A resolver's stator is located in its housing by a seat and a key, but nothing yet holds it down.

- Stator: 37 outside, 22.6 inside. Its end stands 0.3 proud of the seat's rim.
- Four M3 threads in lugs on a 47 circle, on the diagonals, level with the rim. Standoffs for a circuit board, 5.5 across flats, screw in there.
- Wanted: 100 to 200 N in all, evenly spread, with the standoffs tightened solid.
- The rotor, 22 across, and its nut turn in the middle. Leads come out of the stator's face at a radius of about 14.
- The housing is 75 across inside.
- Warm, dry air; vibration from the machine.
- 3,000 a year.

A stiff plate over a 0.3 step would either crush the stator or leave the standoffs loose. A spring turns the step into a known force.

The clamp is a flat ring of hard 301 stainless, 0.6 thick, laser-cut. Four eyes of 7.5 are drawn down solid on the lugs. Midway between them, four tongues 4 wide reach in to radius 16.5 and press on the stator. The ring itself, 39 to 46 across, runs clear outside the stator.

Each quarter bends as a beam 27 long and 3.5 wide, held at both ends: 192 x 195,000 x 0.063 x 0.3 / 27³ = 36 N, or about 140 N for four. The stress is 500 to 600 MPa, which hard spring strip takes without setting.

The tongues end short of the leads and the rotor.

The model, in build123d:

```python
"""Resolver clamp. A spring ring that runs clear of the stator. Its eyes are drawn down solid, and a tongue midway between each two bears on the stator:
the nip bends four spans of 27 mm, to 140 N in all and about 580 MPa."""

from math import cos, radians, sin
from build123d import *

QUARTERS = (0, 90, 180, 270)
LUG_PCD = 47
CLAMP_T, CLAMP_ID, CLAMP_D, CLAMP_EYE_D = 0.6, 39, 46, 7.5
TONGUE_W = 4
TONGUE_TO = 16.5


def polar(r, angle):
    return r * cos(radians(angle)), r * sin(radians(angle))


def diagonal(pcd):
    return [polar(pcd / 2, 45 + a) for a in QUARTERS]


with BuildPart() as clamp:
    with BuildSketch() as outline:
        Circle(CLAMP_D / 2)
        Circle(CLAMP_ID / 2, mode=Mode.SUBTRACT)
        with Locations(*diagonal(LUG_PCD)):
            Circle(CLAMP_EYE_D / 2)
        with PolarLocations(TONGUE_TO, 4):
            Rectangle(TONGUE_W, TONGUE_W, align=(Align.MIN, Align.CENTER))
        fillet([v for v in outline.vertices() if min(abs(v.X), abs(v.Y)) > 1], 1)
        with Locations(*diagonal(LUG_PCD)):
            Circle(3.4 / 2, mode=Mode.SUBTRACT)
    extrude(amount=CLAMP_T)

result = clamp.part
```
